The housing holds the contacts of a 440 V, 40 A three-pole contactor over its magnet and meets the base on a seam from 30 mm left to 45 mm right of the middle pole, where two 3.5 mm screws hold it, 18 mm to the right and 49 mm above and below centre. With heights taken forward from that seam, each pole, at 20 mm pitch, has two 8.2 x 2.5 mm copper strips at height 33.5, on 2.9 mm screws 23.5 mm from centre, ending in 15.2 x 11 mm wire clamps at height 23, 36.5 mm out; a 53.4 x 9 mm contact carrier slides 6 mm back from a stop at 31.5, with a 15 x 36 mm shield behind each pole; signal terminals enter both ends 36.5 mm to the right; and a cap closes the front at 49. Clamps take 5 N·m and wires up to 25 mm² pulled with 135 N, a 6 mm screwdriver must reach panel screws 55 mm above and below centre, and 200,000 are needed yearly.

So many seats and walls in one insulating piece mean injection moulding. Glass-filled, flame-retardant PA6 is stiff enough for the terminals. Two slides form the signal terminals' rooms.

Chambers 16 mm wide leave 4 mm walls between poles. These run 6.2 mm past the cap's seam, so the seam gives an arc no straight way across. Behind each 2 mm chamber floor hangs a sleeve 7.5 mm deep, which the carrier's shield doesn't leave over its whole 6 mm stroke.

Each clamp stands in a well with 0.2 to 0.4 mm of play a side, so the walls take the tightening torque. The wire entry below the strip is 9 x 7.5 mm, enough for 25 mm² stranded wire. A 135 N pull loads the plastic round the strip's screw with 135 / (2.9 x 4.7) = 10 MPa on average.

Fins part the terminals and end 51.8 mm from centre, 3.2 mm short of the panel screws' axes, so the screwdriver stands square.

The part in CadQuery (millimetres):

```python
"""Housing. x runs right from the middle pole, y up from the centre and z forward from the panel; the seam with the base, from which the brief takes heights, lies at z = 44."""

import math

import cadquery as cq

DRAFT, WALL, THIN, PLAY, SLIP = 0.5, 2, 1.5, 0.3, 0.2
LEFT = -30
RIGHT = 45
MID = (LEFT + RIGHT) / 2
POLES, PHASE_WALLS, AUX_X = (-20, 0, 20), (-10, 10), 36.5
SEAM = 44
HOUSING_Z = 93
CAP_Z = 101
GUARD_Z = 108.5
STROKE = 6
DRIVER = 6.4  # the way of a 6 mm screwdriver (No. 2, ISO 8764) to the panel and control screws
PANEL_Y = 55
HEAD_X = (-12, 43)
HEAD_Z = (32, 46.5)
TIE_X = 18
TIE_Y = 49
BOSS_D = 8
FLANGE = (46, 41.2)
FLANGE_END = -43
SHELF, SHELF_T, WELL, WIRE_W = 77.5, 2, 67, 9
STRIP_SCREW = 23.5
BRIDGE = dict(length=31, width=10, waist=8, t=2.5, peg=(4.4, 1))
ARC_Y = (7, 19)
CAGE_L = 11
CAGE_T = 3
CAGE_BEND = 1.5
APRON_W = 5.6
APRON_Y = 7
APRON_L = 4.5
TERMINAL_Y = 36.5
NO_Y, NO_Z, COIL_X, COIL_Y = 31.5, 89, (-2.5, 35), 49
NC_Y, NC_Z, COIL_TERMINAL_Z = 40.2, 60.5, 37
LUG_T = 2
LUG_W = 13
LUG_Y = (-4.5, 2.5)
LUG_ARM = 6.5
AUX_TIP_D = 3.5
AUX_TIP_T = 0.8
CONTROL_L = 8
WASHER_T = 1.3
SHROUD_W, SHROUD_Y, SHROUD_H = 11, (-5, 5.4), 12
SHROUD_RIB = 2
TIP_ROOM = CONTROL_L - WASHER_T + 0.5
CARRIER_T = 9
CARRIER_W = 53.4
TOWER_W = 9.4
SHIELD = (15, 36)
BARRIER = (1.2, 15)
STOP = SHELF - SHELF_T
CARRIER_TOP = CAP_Z - THIN - PLAY
NECK_Z = STOP - STROKE - 0.5
BODY_Y, PARTING, CAP_Y = 44.5, 53, 26.3
FIN_Y, FIN_T, FIN_ROOT, FIN_ROOT_Z, FIN_X = PANEL_Y - DRIVER / 2, 2.6, 4.4, 70, (*PHASE_WALLS, 28.2)
SIDE_T, SIDE_Y, SIDE_CHAMFER = 2.3, 51.5, 2
SIDE_SLOTS = (((13, 18.5), 48), ((-18.5, -13), 48), ((-2.3, 2.3), 53), ((-2.3, 0.5), 57))
HOOD_X, HOOD_Y, HOOD_Z, HOOD_ROUND, GUSSET_Z = (11, 25), 58, (49, 58), 3, 61
AUX_Y, AUX_Z = 36.5, 100
CHAMBER_W = 16
CHANNEL_W = 11
SHAFT_Y = 13
AUX_FLOOR = NC_Z - TIP_ROOM
PARTITION = 28.5
PHASE_T = POLES[2] - CHAMBER_W
SLEEVE_Z = STOP - STROKE - THIN
SILL_Y = 45.4
HOLD_X, HOLD_Y = -8, 20  # ribs that hold the bobbin down with the partition
CAP_SCREWS, CAP_SCREW_L, SMALL_BOSS = ((PHASE_WALLS[0], 23.3), (PHASE_WALLS[1], -23.3)), 16, 6
COVER_Y = 31
GUARD_Y = (COVER_Y + SLIP, 46.5)
GUARD_LEG = (CAP_Y + 0.1, CAP_Y + 2.5)
BARB_L = 2
LATCH_Z = 99.2
PLANES = {"x": "ZX", "y": "XY", "z": "YZ"}  # the planes whose local y runs along x, y and z
POLE_ENDS = [cq.Location((x, 0, 0), (0, 0, 1), turn) for turn in (0, 180) for x in POLES]


def span(width, middle=0):
    return middle - width / 2, middle + width / 2


def inset(ends, by):
    return ends[0] + by, ends[1] - by


def at(locations, tool):
    """Copies of a solid at the locations."""
    return cq.Workplane().newObject([tool.val().moved(location) for location in locations])


def pad(x, y, z, along="z", angle=DRAFT):
    """A rectangular pad or pocket between three pairs of limits; it narrows by the draft angle on the way."""
    u, v, ends = {"x": (z, y, x), "y": (x, z, y), "z": (y, x, z)}[along]
    (u0, u1), (v0, v1) = sorted(u), sorted(v)
    depth = abs(ends[1] - ends[0])
    slope = depth * math.tan(math.radians(angle))
    low, high = (0, slope) if ends[0] < ends[1] else (slope, 0)
    solid = cq.Solid.makeWedge(
        u1 - u0 - 2 * low,
        depth,
        v1 - v0 - 2 * low,
        high - low,
        high - low,
        u1 - u0 - low - high,
        v1 - v0 - low - high,
        cq.Vector(u0 + low, min(ends), v0 + low),
    )
    return cq.Workplane(obj=solid.moved(cq.Location(cq.Plane.named(PLANES[along]))))


def round_pad(x, y, z, r):
    """A drafted pad along z with round corners."""
    depth = z[1] - z[0]
    base = cq.Plane((sum(x) / 2, sum(y) / 2, z[0]), (1, 0, 0), (0, 0, 1 if depth > 0 else -1))
    outline = cq.Sketch().rect(abs(x[1] - x[0]), abs(y[1] - y[0])).vertices().fillet(r)
    return cq.Workplane(base).placeSketch(outline).extrude(abs(depth), taper=DRAFT)


def boss(d, ends, angle=DRAFT):
    """A round boss or hole about the z axis."""
    end_r = d / 2 - abs(ends[1] - ends[0]) * math.tan(math.radians(angle))
    profile = [(0, ends[0]), (d / 2, ends[0]), (end_r, ends[1]), (0, ends[1])]
    return cq.Workplane("XZ").polyline(profile).close().revolve()


def prism(points, ends):
    """A polygon in (y, z), extruded along x."""
    return cq.Workplane("YZ").workplane(offset=ends[0]).polyline(points).close().extrude(ends[1] - ends[0])


def lug_seat(wall, reach):
    """Room for a control terminal about its screw: side grooves for its plate and the shroud's ribs, and a slot for its arm in the wall."""
    grooves = pad(span(LUG_W + SLIP), (LUG_Y[0], reach), (-LUG_T, SHROUD_RIB + SLIP), along="y", angle=-DRAFT)
    return grooves.union(pad(span(LUG_ARM + SLIP), wall, (-LUG_T, 0.15), along="y", angle=0))


def aux_rooms():
    """The two tiers of auxiliary terminals at the upper end, open to that end; a floor lies close behind each screw."""
    wall, out = (SHAFT_Y, SHAFT_Y + 3), FIN_Y + 1
    rooms = (
        pad(span(SHROUD_W + 0.1), (wall[1], out), (AUX_FLOOR, CAP_Z + 1), along="y", angle=-DRAFT)
        .cut(pad(span(2 * SHROUD_W), (wall[1], AUX_Y - PLAY), (NO_Z - TIP_ROOM - WALL, NO_Z - TIP_ROOM), "y"))
        .translate((AUX_X, 0, 0))
    )
    for y, z in ((NO_Y, NO_Z), (NC_Y, NC_Z)):
        slot = (wall[0] - y, wall[1] - y)
        tip = pad(span(AUX_TIP_D + PLAY), slot, inset((-LUG_T, 0), -AUX_TIP_T - SLIP), along="y", angle=0)  # passes the tip
        rooms = rooms.union(lug_seat(slot, out - y).translate((AUX_X, y, z)))
        rooms = rooms.union(tip.translate((AUX_X, y, z)))
    return rooms


width, body, side = (LEFT, RIGHT), span(2 * BODY_Y), (LEFT, LEFT + SIDE_T)
inner, cage = (LEFT + WALL, PARTITION), span(CAGE_L + 0.8, TERMINAL_Y)
rooms = aux_rooms()
housing = (
    pad(width, body, (PARTING, SEAM))
    .union(pad((LEFT, AUX_X - 4), body, (PARTING, HOUSING_Z)))
    .union(pad(width, span(2 * AUX_Y), (PARTING, HOUSING_Z)))
    .union(pad(width, body, (PARTING, NC_Z + SHROUD_H)))
)

# Side walls and phase fins
for s in (1, -1):
    housing = (
        housing.union(pad(side, (s * (CAP_Y - SLIP), s * SIDE_Y), (PARTING, CAP_Z)))
        .union(pad(side, (0, s * SIDE_Y), (PARTING, SEAM + WALL)))
        .union(pad((LEFT, LEFT + FIN_ROOT), (0, s * SIDE_Y), (PARTING, FIN_ROOT_Z - WALL)))
        .cut(prism([(s * BODY_Y, SEAM + WALL), (s * SIDE_Y, SEAM + WALL), (s * SIDE_Y, PARTING)], side))
        .cut(prism([(s * SIDE_Y, CAP_Z - SIDE_CHAMFER - 0.5), (s * SIDE_Y, CAP_Z), (s * (SIDE_Y - SIDE_CHAMFER - 0.5), CAP_Z)], side))
        .union(pad((AUX_X + 4, RIGHT), (s * (CAP_Y - SLIP), s * AUX_Y), (PARTING, AUX_Z)))
    )
    for x in FIN_X:
        housing = housing.union(pad(span(FIN_T, x), (0, s * FIN_Y), (PARTING, HOUSING_Z)))
        housing = housing.union(pad(span(FIN_ROOT, x), (0, s * FIN_Y), (PARTING, FIN_ROOT_Z)))
    for x in PHASE_WALLS:  # these part the lifted cages and the screws under the guard
        housing = housing.union(
            pad(span(FIN_T, x), (s * (GUARD_LEG[1] + SLIP), s * (BODY_Y - PLAY)), (HOUSING_Z, LATCH_Z - BARB_L - 0.5))
        )
        housing = housing.union(
            pad(span(FIN_T, x), (s * (GUARD_Y[0] + WALL + PLAY), s * (BODY_Y - PLAY)), (HOUSING_Z, GUARD_Z - WALL - PLAY))
        )
housing = housing.union(pad((LEFT + 1, FIN_X[2]), span(2 * SILL_Y), (PARTING, WELL + CAGE_T)))  # sills of the wire entries

# Ears for the tie screws; the upper one lies in a hood, which is open for it
for end in HOOD_Z:
    housing = housing.union(round_pad(HOOD_X, (BODY_Y - WALL - HOOD_ROUND, HOOD_Y), (PARTING, end), HOOD_ROUND))
housing = housing.cut(pad(span(BOSS_D - 1, TIE_X), span(BOSS_D - 1, TIE_Y), (PARTING, HOOD_Z[1]), angle=-DRAFT))
housing = housing.union(
    prism(
        [(BODY_Y, PARTING), (SIDE_Y, PARTING), (BODY_Y + HOOD_ROUND, GUSSET_Z), (BODY_Y, GUSSET_Z)],
        (HOOD_X[1] - 1, FIN_X[2]),
    )
)
for s, back in ((1, HEAD_Z[1]), (-1, SEAM)):
    housing = housing.union(
        round_pad(span(BOSS_D, TIE_X), (s * (BODY_Y - 1), s * (TIE_Y + BOSS_D / 2)), (PARTING, back), 1)
    )
    housing = housing.cut(boss(3.9, (PARTING, back), angle=-DRAFT).translate((TIE_X, s * TIE_Y, 0)))

# Magnet room
housing = (
    housing.cut(pad(inner, inset(body, WALL), (SEAM, WELL - WALL)))
    .cut(pad(inner, span(2 * (cage[0] - WALL)), (SEAM, STOP)))
    .cut(pad(inset(width, WALL), inset(body, WALL), (SEAM, HEAD_Z[1])))
    .cut(pad((PARTITION + WALL, RIGHT - WALL), inset(body, WALL), (SEAM, AUX_FLOOR - WALL)))
)
# Behind each chamber hangs a sleeve for the carrier's shield
housing = housing.union(pad((LEFT + 1, PARTITION + 1), span(2 * HOLD_Y + WALL), (STOP, SLEEVE_Z)))
for x in POLES:
    housing = housing.cut(pad(span(CHAMBER_W, x), span(SHIELD[1] + 1), (SEAM, STOP)))
for y in (HOLD_Y, -HOLD_Y):
    housing = housing.union(pad((LEFT + 1, HOLD_X), span(WALL, y), (STOP, HEAD_Z[1])))
housing = housing.cut(pad(inset(HEAD_X, -SLIP), (0, BODY_Y), (SEAM, HEAD_Z[1]), angle=0))
housing = housing.cut(pad(span(FLANGE[0] + 2 * SLIP, MID), (FLANGE_END - PLAY, 0), (SEAM, HEAD_Z[1]), angle=0))
for x in COIL_X:
    housing = housing.cut(
        pad(
            span(SHROUD_W + 2 * PLAY, x),
            (COIL_Y + SHROUD_Y[0] - PLAY, FIN_Y),
            (HEAD_Z[1], COIL_TERMINAL_Z + SHROUD_H + SLIP),
            angle=0,
        )
    )
for y, z in SIDE_SLOTS:
    housing = housing.cut(pad((LEFT - 1, inner[0] + 1), y, (SEAM, z)))

# Arc chambers and terminal wells
housing = housing.cut(at(POLE_ENDS, pad(span(CHANNEL_W), (0, FIN_Y), (SHELF, HOUSING_Z), angle=-DRAFT)))
housing = housing.cut(at(POLE_ENDS, pad(span(WIRE_W), (cage[1] - 1, FIN_Y), (WELL + CAGE_T, SHELF), angle=-DRAFT)))
for y, floor in ((inset(ARC_Y, -SLIP), SHELF), ((ARC_Y[1] + WALL, GUARD_LEG[1] + 0.1), SHELF), (cage, WELL)):
    housing = housing.cut(at(POLE_ENDS, pad(span(CHAMBER_W), y, (HOUSING_Z, floor))))
housing = housing.cut(at(POLE_ENDS, pad(span(CHANNEL_W - SLIP), (0, BRIDGE["length"] / 2 + 1), (STOP, SHELF), angle=0)))
apron = inset((TERMINAL_Y + APRON_Y - CAGE_T - CAGE_BEND, TERMINAL_Y + APRON_Y), -PLAY)
housing = housing.union(
    at(
        POLE_ENDS,
        pad(span(APRON_W + 2 * (PLAY + THIN)), (apron[0] - THIN, BODY_Y - 1), (WELL - 1, WELL - APRON_L - PLAY - THIN)),
    )
)
housing = housing.cut(at(POLE_ENDS, pad(span(APRON_W + 2 * PLAY), apron, (WELL + CAGE_T, WELL - APRON_L - PLAY))))
for x in PHASE_WALLS:  # these go on past the seam, between the cap's liners
    housing = housing.union(pad(span(PHASE_T, x), span(2 * ARC_Y[1]), (HOUSING_Z, CARRIER_TOP)))
strip_screws = [end * cq.Location((0, STRIP_SCREW, 0)) for end in POLE_ENDS]
housing = housing.union(at(strip_screws, pad(span(SMALL_BOSS), span(SMALL_BOSS + 1), (STOP, WELL))))
housing = housing.cut(at(strip_screws, boss(2.3, (SHELF, WELL + 1.2), angle=0)))
cap_screws = [cq.Location((x, y, 0)) for x, y in CAP_SCREWS]
housing = housing.union(at(cap_screws, boss(SMALL_BOSS + PLAY, (SHELF, HOUSING_Z))))
housing = housing.cut(at(cap_screws, boss(2.3, (HOUSING_Z, CAP_Z - CAP_SCREW_L - THIN), angle=0)))

# The carrier's way, with grooves for its barriers
housing = housing.cut(pad((POLES[2], AUX_X), span(CARRIER_T + 2 * PLAY), (NECK_Z, SEAM), angle=-DRAFT))
for end in (CAP_Z, SEAM):
    housing = housing.cut(pad(span(CARRIER_W + 2 * PLAY), span(CARRIER_T + 2 * SLIP), (STOP, end), angle=-DRAFT))
    for x in PHASE_WALLS:
        housing = housing.cut(pad(span(BARRIER[0] + 0.5, x), span(BARRIER[1] + 2 * PLAY), (STOP, end), angle=-DRAFT))
    housing = housing.cut(pad(span(TOWER_W + 2 * PLAY, AUX_X), span(2 * SHAFT_Y), (STOP, end), angle=-DRAFT))
housing = housing.cut(rooms).cut(rooms.mirror("XZ"))

result = housing
```
